- Job: hold a steel bumper bow under the floor plate of a delivery robot. Six posts share the work.
- Above: the floor plate, 6 mm steel, underside 104 mm above the floor, with a 6.6 mm hole on the post's axis.
- Below: the bow, 15 mm steel, top face 33 mm above the floor, with a 6.6 mm hole on the same axis, countersunk from underneath.
- Load: the motors can press the bow against a wall with 380 N, horizontally. The bow's front is curved, so a flat wall presses on its middle, where two of the posts stand one behind the other. The bow is too slender to pass much on to the other four, so count on these two alone: about 190 N each. Plate and bow keep both ends from tilting.
- Room: 26 mm across.
- Indoors, near mopped floors.
- 900 a year.

The two faces fix the length: 104 − 33 = 71 mm. What remains is how wide the post must be to stand square under a sideways push.

With both ends held, 190 N gives 190 × 71 / 2 = 6.7 N m at each face. On a 20 mm round face, about 2.7 kN of screw tension keeps the whole face closed, which an M6 screw supplies easily. The bar itself sees only 9 MPa, so aluminium is ample and doesn't rust near wet floors.

I turn it from 20 mm bar: face both ends, chamfer them 0.5 mm and tap M6, 16 mm deep. A 16 mm screw through the plate and a 25 mm countersunk one through the bow each engage 10 mm, which suits aluminium threads. Both ends are alike, so it can't be fitted upside down.

The model, in build123d:

```python
"""Bumper post. The origin is the middle of its lower face, 33 mm above the floor; z points up."""

import math
from build123d import *

CUT = Mode.SUBTRACT
PITCH = {2: 0.4, 3: 0.5, 4: 0.7, 5: 0.8, 6: 1.0}
SKIRT_Z0 = 34
BUMPER_H = 15
BUMPER_Z = SKIRT_Z0 - 1 - BUMPER_H
FLOOR_Z = 104
BUMPER_POST_D = 20


def tapped(m, mouth, way, depth):
    """A blind thread at its major diameter, with the tap drill's hole and point beyond it."""
    core, drilled = (m - PITCH[m]) / 2, depth + 3 * PITCH[m]
    with BuildPart() as hole:
        with BuildSketch(Plane.XZ):
            Polygon((0, 0), (m / 2, 0), (m / 2, depth), (core, depth), (core, drilled), (0, drilled + core / math.tan(math.radians(59))), align=None)
        revolve(axis=Axis.Z)
    add(Plane(mouth, z_dir=way) * hole.part, mode=CUT)


PILLAR_THREAD, PILLAR_EDGE = 16, 0.5
d = BUMPER_POST_D
length = FLOOR_Z - BUMPER_Z - BUMPER_H

with BuildPart() as part:
    Cylinder(d / 2, length, align=(Align.CENTER, Align.CENTER, Align.MIN))
    chamfer(part.edges().filter_by(GeomType.CIRCLE), PILLAR_EDGE)
    tapped(6, (0, 0, 0), (0, 0, 1), PILLAR_THREAD)
    tapped(6, (0, 0, length), (0, 0, -1), PILLAR_THREAD)

result = part.part
```
